One base carries a bench-top wire bonder on four 15 mm rubber feet at x ±240, y −144 and 356 (x from the middle, y rearward, z from the bench). In front it seats three Ø30 race pads at (0, −110) and (±80, 65) with tops at z 31.5, four guide rollers at (±84, −15.5 and 5.5), a Ø6 stop pin at (70, −45) and a Ø12 spherical bearing at (−214, −15, 36); behind, a column at z 30 with M8 holes at x −24 and 22, y 215 and 335, a 2.6 kg transformer at (165, 265), a 190 × 140 circuit board and the mains panel. Its cover rests at z 76, screwed at x ±287, y −105, 90 and 290; each armrest reaches forward to y −331 and takes 70 N there, two people carry the machine, and 150 are built yearly.

Moving gear, column and mains parts need fixed heights on one piece that people must lift. I sand-cast it in A356: floor and walls, about 2.2 dm³, weigh 2.2 × 2.7 = 6 kg, against 16 kg in iron.

Both are 5 mm thick. A cross rib at y 158 stiffens the tray and parts the moving gear from the mains. Most neighbours get their own boss, so apart from the rims only small faces are machined. Eight slots in the floor let air rise beside the transformer.

Two arms per armrest run forward to y −305. The armrest's edge overhangs them by 26 mm and its nearest screw is at y −105, so the tips take 70 × 226 / 200 = 79 N. One arm alone would see 6 × 79 × 26 / (7 × 14²) = 9 MPa at its worst section, 26 mm from the tip. The arms deepen toward the wall, and gussets behind it lead the load into the floor.

The part in build123d (millimetres):

```python
"""Base. Sand-cast tray that carries the manipulator, the column and the mains parts."""

import math
from collections import namedtuple
from build123d import *

UP = (0, 0, 1)
DOWN = (0, 0, -1)
RIGHT = (1, 0, 0)
BACK = (0, 1, 0)
SIDES = (-1, 1)
HERE = Location()
CUT, KEEP = Mode.SUBTRACT, Mode.INTERSECT
Screws = namedtuple("Screws", "standard d length places frame", defaults=[HERE])  # places: under the heads, in frame


def at(x, y, z, way=UP):
    """A place whose z axis points along way."""
    return Location(Plane((x, y, z), x_dir=BACK if abs(way[0]) == 1 else RIGHT if way[0] == 0 else None, z_dir=way))


def tan(degrees):
    return math.tan(math.radians(degrees))


PITCH = {1.6: 0.35, 2: 0.4, 2.5: 0.45, 3: 0.5, 4: 0.7, 5: 0.8, 6: 1, 8: 1.25}
CLEARANCE = {1.6: 1.8, 2: 2.4, 2.2: 2.5, 2.5: 2.9, 2.9: 3.4, 3: 3.4, 3.5: 3.9, 4: 4.5, 4.2: 4.8, 5: 5.5, 6: 6.6, 8: 9}
WASHER = {3: (3.2, 7, 0.5), 4: (4.3, 9, 0.8), 5: (5.3, 10, 1), 6: (6.4, 12, 1.6)}
SHEET = 2
DRAFT, ROOT, STOCK = 1.5, 3, 3  # of the sand castings: draft, fillets, machining stock
PRESS = 0.02  # seats of pins and bearing rings are reamed this much under their size
FOOT_H, BASE_UNDER, BASE_FLOOR, BASE_RIM = 15, 16, 21, 76
FOOT_WEB = 4.2  # under each rubber foot's screw
BASE_FRONT = -178
BASE_HALF, BASE_BACK, BASE_WALL = 278, 392, 5
BASE_RIB_Y = 158  # parts the manipulator from the electrics
COLUMN_SEAT = 30
COLUMN_DOWELS = [(-24, 255), (22, 295)]
OUTRIGGERS, OUTRIGGER_TIP, OUTRIGGER_HALF, OUTRIGGER_ROOT = (150, 240), -305, 3.7, 42  # two cast arms carry each armrest
FOOT_SCREWS = Screws("ISO4762", 5, 12, [at(side * 240, y, FOOT_H - FOOT_WEB, DOWN) for y in (-144, 356) for side in SIDES])
DECK_EARS = [(side * (BASE_HALF + 9), y) for y in (-105, 90, 290) for side in SIDES]
DECK_SCREWS = Screws("TAPPING", 4.2, 16, [at(x, y, BASE_RIM - 6, DOWN) for x, y in DECK_EARS])
COLUMN_BOLTS = Screws("ISO4762", 8, 25, [at(x, y, FOOT_H, DOWN) for y in (215, 335) for x in (-24, 22)])
TRANSFORMER_AT = (165, 265)
TRANSFORMER_H = 56
TRANSFORMER_SEAT = 24
TRANSFORMER_BOLT = Screws("ISO4762", 6, 65, [at(*TRANSFORMER_AT, TRANSFORMER_SEAT + TRANSFORMER_H + 1.5)])
MOTHERBOARD_AT, MOTHERBOARD = (-150, 255, 32), (190, 140)
MOTHERBOARD_POSTS = [(MOTHERBOARD_AT[0] + a * (MOTHERBOARD[0] / 2 - 5), MOTHERBOARD_AT[1] + b * (MOTHERBOARD[1] / 2 - 5)) for a in (-1, 0, 1) for b in SIDES]
BOARD_T = 1.6
MOTHERBOARD_SCREWS = Screws("ISO7045", 3, 8, [at(x, y, MOTHERBOARD_AT[2] + BOARD_T) for x, y in MOTHERBOARD_POSTS])
REAR = Pos(0, BASE_BACK, BASE_RIM) * Rot(-DRAFT, 0, 0) * at(0, SHEET, 0, BACK)  # the rear panel's face; y runs down from the rim
REAR_OPENING = (56, 232, 46)
REAR_SCREWS = Screws("ISO7045", 3, 8, [Pos(x, y) for x in (REAR_OPENING[0] - 6, REAR_OPENING[1] + 6) for y in (9, 44)], REAR)
VENTS = [[(x + a * 4, y + b * 22, 3) for a, b in ((-1, -1), (1, -1), (1, 1), (-1, 1))] for x in (75, 91, 239, 255) for y in (235, 295)]  # in the floor, beside the transformer
BASE_CLIP = (-180, 138, 62)
EARTH_AT = [(165, 358), (60, 345), (212, 358)]  # the earth screws for the inlet, the control panels and the rear panel
EARTH_SCREWS = Screws("ISO7045", 4, 8, [at(x, y, MOTHERBOARD_AT[2] + WASHER[4][2]) for x, y in EARTH_AT])
MOUSE_RATIO = 6
TABLE_SHIFT = 2
TABLE_Y = -5
STAGE = Pos(TABLE_SHIFT, TABLE_Y, 0)
PLATE_Z = 42
BALL_D, PAD_D, PAD_T, PAD_SUNK = 12, 30, 3, 1.5
BALLS = [(0, -105), (-80, 70), (80, 70)]
BALL_Z = PLATE_Z + PAD_SUNK - BALL_D / 2
CROSS_Z = 34
ROLLER_W = 6
ROLLER_OFF = 10.5
ROLLER_SPAN = 56
ROLLER_ARM_L = 44
ROLLER_ARM_T = 4
BASE_SPAN = 84
BASE_ROLLERS = [Pos(side * BASE_SPAN, TABLE_Y + across_rod * ROLLER_OFF, CROSS_Z) * Rot(0, 0, 90 - 90 * side) for across_rod in SIDES for side in SIDES]
PLATE_ROLLERS = [STAGE * Pos(across_rod * ROLLER_OFF, side * ROLLER_SPAN, CROSS_Z) * Rot(0, 0, -60 * side + (0 if side > 0 else -120)) * Rot(180, 0, 0)
                 for across_rod in SIDES for side in SIDES]
SPRUNG_ROLLERS = BASE_ROLLERS[2:] + PLATE_ROLLERS[2:]  # the second of each pair sits on a spring arm
ROLLER_SHIM = 1
FIXED_ROLLER_SCREWS = Screws("ISO7380", 4, 16, [place * Pos(0, 0, ROLLER_W / 2) for place in BASE_ROLLERS[:2] + PLATE_ROLLERS[:2]])
ROLLER_ARM_SCREWS = Screws("ISO7380", 3, 10, [place * Pos(x, 0, -ROLLER_W / 2 - ROLLER_SHIM) for place in SPRUNG_ROLLERS for x in (ROLLER_ARM_L - 12, ROLLER_ARM_L - 4)])
TRAVEL_PIN = (70, -40)
MOUSE_PIVOT = (-214, -15, 36)  # the lowest of the mouse rod's three swivels
MOUSE_ROD_H = 81
SWIVEL_D = 12
SWIVEL_W = 4
MOUSE_WELL_D = 18  # in the base, under the lowest swivel
SWIVELS = [Pos(MOUSE_PIVOT[0] + k * TABLE_SHIFT, MOUSE_PIVOT[1], MOUSE_PIVOT[2] + k * MOUSE_ROD_H / MOUSE_RATIO) for k in (0, 1, MOUSE_RATIO)]
SWIVEL_SEAT = SWIVEL_D - PRESS
FRAME_WEB = -6
FRAME_FACED = (204, 408)
CLIP_SCREWS = Screws("ISO7045", 4, 6, [Pos(FRAME_WEB, 210, FRAME_FACED[1]) * Rot(0, DRAFT, 0) * Pos(21, 0, 1), at(1, 322, 335, RIGHT), at(1, 322, 262, RIGHT), at(*BASE_CLIP)])


def outline(points):
    """A face through corners (u, v) or (u, v, radius)."""
    with BuildSketch() as sketch:
        turn = sum(a[0] * b[1] - b[0] * a[1] for a, b in zip(points, [*points[1:], points[0]]))
        Polygon(*[p[:2] for p in (points if turn > 0 else points[::-1])], align=None)
        for u, v, radius in (p for p in points if len(p) == 3 and p[2] > 0):
            fillet(sketch.vertices().sort_by_distance((u, v, 0))[0], radius)
    return sketch.face()


def rect(u0, u1, v0, v1, radius=0):
    return [(u0, v0, radius), (u1, v0, radius), (u1, v1, radius), (u0, v1, radius)]


def both_sides(half):
    """The corners of a right half, followed by their mirror images."""
    return [*half, *[(-p[0], *p[1:]) for p in half[::-1] if p[0]]]


def across(axis, value):
    """The sketch plane square to an axis: X takes (y, z), Y takes (x, z), Z takes (x, y)."""
    return {"X": Plane.YZ.offset(value), "Y": Plane.XZ.offset(-value), "Z": Plane.XY.offset(value)}[axis]


def slab(axis, start, end, points, mode=Mode.ADD):
    """Extrudes an outline along an axis."""
    extrude(across(axis, start) * outline(points), amount=end - start, dir={"X": RIGHT, "Y": BACK, "Z": UP}[axis], mode=mode)


def block(x0, x1, y0, y1, z0, z1, mode=Mode.ADD):
    with Locations(((x0 + x1) / 2, (y0 + y1) / 2, (z0 + z1) / 2)):
        Box(abs(x1 - x0), abs(y1 - y0), abs(z1 - z0), mode=mode)


def blend(axis, sections, mode=Mode.ADD, ruled=True):
    """Lofts through (place along the axis, outline)."""
    loft([across(axis, value) * outline(points) for value, points in sections], ruled=ruled, mode=mode)


def drawn_in(points, by):
    """An outline with each side moved inward."""
    corners = [Vector(p[:2]) for p in points]
    ways = [(b - a).normalized() for a, b in zip([corners[-1], *corners], [*corners, corners[0]])]
    hand = math.copysign(1, sum(a.cross(b).Z for a, b in zip(corners, [*corners[1:], corners[0]])))
    moved = [corner + Vector(-a.Y - b.Y, a.X + b.X) * (hand * by / (1 + a.dot(b))) for corner, a, b in zip(corners, ways, ways[1:])]
    return [(corner.X, corner.Y, p[2] - hand * math.copysign(1, a.cross(b).Z) * by if p[2:] and p[2] else 0) for corner, p, a, b in zip(moved, points, ways, ways[1:])]


def drafted(axis, parting, ends, points, edge=0):
    """A cast body or pocket: the outline lies at the parting, and tapers to each end, whose edge is rounded."""
    with BuildPart() as body:
        blend(axis, [(value, drawn_in(points, abs(value - parting) * tan(DRAFT))) for value in sorted({parting, *ends})])
        if edge:
            fillet([side for side in body.edges() if any(all(abs(getattr(side @ k, axis) - end) < 1e-4 for k in (0, 1)) for end in ends)], edge)
    return body.part


def boss(places, d, start, end, mode=Mode.ADD):
    """Cylinders between two heights on the z axis of each place."""
    with Locations(*[place * Pos(0, 0, (start + end) / 2) for place in (places if isinstance(places, list) else [places])]):
        Cylinder(d / 2, abs(end - start), mode=mode)


def bore(places, d, start, end):
    boss(places, d, start, end, CUT)


def flank(half, foot, top):
    """One side of a cast rib or boss, from the fillet at its root up to its edge."""
    root = half + (top - foot) * tan(DRAFT)
    return [(root + ROOT + 0.5, foot - 1), (root + ROOT + 0.5, foot), (root, foot, ROOT), (half, top)]


def cast_boss(points, d, top):
    for x, y, *_ in points:
        turned([(0, BASE_FLOOR - 1), *flank(d / 2, BASE_FLOOR, top), (0, top)], place=Pos(x, y))


def spots(places):
    return [tuple(place.position) for place in places]


def turned(profile, mode=Mode.ADD, place=HERE):
    """Revolves an outline of (radius, z) about the z axis of a place."""
    revolve(place * (Plane.XZ * outline(profile)), Axis.Z.located(place), mode=mode)


def seats(screws, piece):
    """The screws' places as a piece sees them; piece is its own place, if that isn't the screws' frame."""
    return [place if piece is None else piece.inverse() * screws.frame * place for place in screws.places]


def tapped(screws, piece=None, through=0):
    """Threads for these screws, 1.5 pitches past the tip, with the tap drill beyond; or to the depth given as through."""
    places = seats(screws, piece)
    if screws.standard == "TAPPING":
        return bore(places, round(0.78 * screws.d, 1), 0, -(through or screws.length + 1))
    pitch = PITCH[screws.d]
    bore(places, screws.d, screws.d if screws.standard == "ISO4026" else 0, -(through or screws.length + 1.5 * pitch))
    if not through:
        bore(places, screws.d - pitch, 0, -screws.length - 3.5 * pitch)


def cleared(screws, piece=None, sunk=0, depth=0):
    """Clearance holes for these screws, with their countersinks, or with counterbores as deep as sunk."""
    places = seats(screws, piece)
    bore(places, CLEARANCE[screws.d], 0, -(depth or screws.length))
    if screws.standard == "ISO10642":
        with Locations(*[place * Pos(0, 0, -0.31 * screws.d) for place in places]):
            Cone(screws.d / 2, 1.12 * screws.d, 0.62 * screws.d, mode=CUT)
    if sunk:
        bore(places, 2 * screws.d + (0.7 if screws.standard == "TAPPING" else 0.5 if screws.d < 4 else 0 if screws.d < 6 else -1), 0, sunk)


BASE_PADS = [(x, TABLE_Y + y) for x, y in BALLS]
BASE_PIN = (TRAVEL_PIN[0], TABLE_Y + TRAVEL_PIN[1])
PAD_SEAT, ROLLER_SEAT = BALL_Z - BALL_D / 2 + PAD_SUNK, CROSS_Z - ROLLER_W / 2 - ROLLER_SHIM - ROLLER_ARM_T
BASE_BOSSES = [(spots(COLUMN_BOLTS.places), 24, COLUMN_SEAT), (COLUMN_DOWELS, 14, COLUMN_SEAT), (BASE_PADS, PAD_D + 8, PAD_SEAT),  # places, diameter, machined height
               ([BASE_PIN, *EARTH_AT, *MOTHERBOARD_POSTS], 12, MOTHERBOARD_AT[2]), ([BASE_CLIP], 10, BASE_CLIP[2] - 1), ([MOUSE_PIVOT], 28, MOUSE_PIVOT[2] + SWIVEL_W / 2),
               (spots(BASE_ROLLERS[:2]), 12, ROLLER_SEAT), (spots(place * Pos(ROLLER_ARM_L - 8, 0) for place in BASE_ROLLERS[2:]), 18, ROLLER_SEAT)]
BASE_PLAN = drawn_in(rect(-BASE_HALF, BASE_HALF, BASE_FRONT, BASE_BACK, 30), -STOCK * tan(DRAFT))
BASE_GATE = (0, BASE_RIB_Y - 20, FOOT_H)
UNDER_PADS = [BASE_GATE, *spots(FOOT_SCREWS.places + COLUMN_BOLTS.places)]
FLOOR_HOLES = [([MOUSE_PIVOT], MOUSE_WELL_D), ([BASE_PIN, TRANSFORMER_AT, *COLUMN_DOWELS], 6),  # places, diameter
               (spots(FIXED_ROLLER_SCREWS.places[:2]), FIXED_ROLLER_SCREWS.d), (spots(ROLLER_ARM_SCREWS.places[:4]), ROLLER_ARM_SCREWS.d)]
FLOOR_CHAMFER = 0.5  # where these holes come out underneath


def outrigger():
    """An arm ahead of the front wall, and the gusset behind that takes its load into the floor."""
    parting, wall, heel = BASE_RIM + STOCK, BASE_FRONT + 3, BASE_FRONT + 70
    with BuildPart() as arm:
        add(drafted("Z", parting, [BASE_UNDER], both_sides([(OUTRIGGER_HALF, OUTRIGGER_TIP, 3), (OUTRIGGER_HALF, wall - 7, 6), (OUTRIGGER_HALF + 7, wall)])))
        add(drafted("Z", BASE_FLOOR - 1, [parting], both_sides([(OUTRIGGER_HALF + 7, wall - 1), (OUTRIGGER_HALF - 1, wall + 7, 6), (OUTRIGGER_HALF - 1, heel)])))
        slab("X", -20, 20, [(OUTRIGGER_TIP, parting), (OUTRIGGER_TIP, BASE_RIM - 7, 3), (wall, BASE_RIM - OUTRIGGER_ROOT), (wall, BASE_FLOOR - 1), (heel, BASE_FLOOR - 1),
                            (wall, BASE_RIM - 4), (wall, parting)], KEEP)
    return arm.part


def base_casting():
    """Parted at the rim."""
    arm, parting, left, right, depth = outrigger(), BASE_RIM + STOCK, *REAR_OPENING
    with BuildPart() as casting:
        add(drafted("Z", parting, [BASE_UNDER], BASE_PLAN, ROOT))
        for x, y in DECK_EARS:
            add(drafted("Z", parting, [BASE_RIM - 6], rect(x - 14.5, x + 14.5, y - 11, y + 11, 5), ROOT + 1))
        walls = [face for face in casting.faces() if abs(face.center().X) > BASE_HALF - 5 and face.area > 1e4]
        fillet([edge for wall in walls for edge in wall.edges() if edge.length < 20], ROOT)
        for end, rib in ((BASE_FRONT + BASE_WALL, BASE_RIB_Y - 2.5), (BASE_BACK - BASE_WALL, BASE_RIB_Y + 2.5)):
            add(drafted("Z", parting, [BASE_FLOOR], both_sides([(BASE_HALF - BASE_WALL, end, 25), (BASE_HALF - BASE_WALL, rib, 7)]), ROOT + 1), mode=CUT)
        with Locations(*[(side * x, 0) for x in OUTRIGGERS for side in SIDES]):
            add(arm)
        for x in (-OUTRIGGERS[0], OUTRIGGERS[0]):
            slab("Y", BASE_FRONT + 3, BASE_RIB_Y, [(x + u, *rest) for u, *rest in both_sides(flank(2.5, BASE_FLOOR, COLUMN_SEAT - 1))])
        for x, _, _ in spots(COLUMN_BOLTS.places[:2]):  # two ribs carry the column's bosses
            slab("Y", BASE_RIB_Y, BASE_BACK - 3, [(x + u, *rest) for u, *rest in both_sides(flank(3, BASE_FLOOR, COLUMN_SEAT - 1))])
        for points, d, top in BASE_BOSSES:
            cast_boss(points, d, top + STOCK)
        cast_boss(spots(FOOT_SCREWS.places), 14, 30)
        cast_boss([TRANSFORMER_AT], 16, TRANSFORMER_SEAT + 5)
        turned([(38 + u, *rest) for u, *rest in both_sides(flank(3, BASE_FLOOR, TRANSFORMER_SEAT))], place=Pos(*TRANSFORMER_AT))
        for x, y, _ in UNDER_PADS:
            turned([(0, FOOT_H - STOCK), (14, FOOT_H - STOCK), (16, BASE_UNDER, ROOT), (18, BASE_UNDER), (18, BASE_UNDER + 1), (0, BASE_UNDER + 1)], place=Pos(x, y))
        for y, x0, x1, low in ((BASE_RIB_Y, -202, -178, BASE_RIM - 14), (BASE_BACK - 3, left, right, BASE_RIM - depth)):  # cable way and rear opening
            slab("Y", y - 6, y + 6, [(x0, parting), (x0 + 2, low, 4), (x1 - 2, low, 4), (x1, parting)], CUT)
    return casting.part


with BuildPart() as base:
    add(base_casting())
    block(-2 * BASE_HALF, 2 * BASE_HALF, 2 * BASE_FRONT, 2 * BASE_BACK, FOOT_H, BASE_RIM, KEEP)
    for points, d, top in BASE_BOSSES:
        bore([Pos(*point[:2]) for point in points], d + 2, top, top + STOCK)
    bore([Pos(x, y, PAD_SEAT) for x, y in BASE_PADS], PAD_D, 0, -PAD_T - PAD_SUNK)
    for vent in VENTS:
        slab("Z", FOOT_H, BASE_FLOOR, vent, CUT)
    bore(Pos(*BASE_PIN), 6 - PRESS, FOOT_H, BASE_RIM)
    bore(SWIVELS[0], SWIVEL_SEAT, -SWIVEL_W / 2, 5)
    bore(SWIVELS[0], MOUSE_WELL_D, -MOUSE_PIVOT[2], -SWIVEL_W / 2)  # the foot of the mouse rod swings here, and its circlip goes on from below
    bore([Pos(x, y, COLUMN_SEAT) for x, y in COLUMN_DOWELS], 6 - PRESS, 0, -COLUMN_SEAT)
    tapped(REAR_SCREWS, HERE, through=9)
    tapped(FOOT_SCREWS)
    tapped(MOTHERBOARD_SCREWS)
    tapped(EARTH_SCREWS)
    tapped(CLIP_SCREWS._replace(places=CLIP_SCREWS.places[-1:]))
    tapped(TRANSFORMER_BOLT, through=70)
    tapped(FIXED_ROLLER_SCREWS._replace(places=FIXED_ROLLER_SCREWS.places[:2]), through=25)
    tapped(ROLLER_ARM_SCREWS._replace(places=ROLLER_ARM_SCREWS.places[:4]), through=16)
    cleared(DECK_SCREWS)
    cleared(COLUMN_BOLTS)
    for points, d in FLOOR_HOLES:
        with Locations(*[at(x, y, BASE_UNDER, DOWN) for x, y, *_ in points]):
            CounterSinkHole(d / 2 - FLOOR_CHAMFER, d / 2 + FLOOR_CHAMFER, 4 * FLOOR_CHAMFER, 90)

result = base.part
```
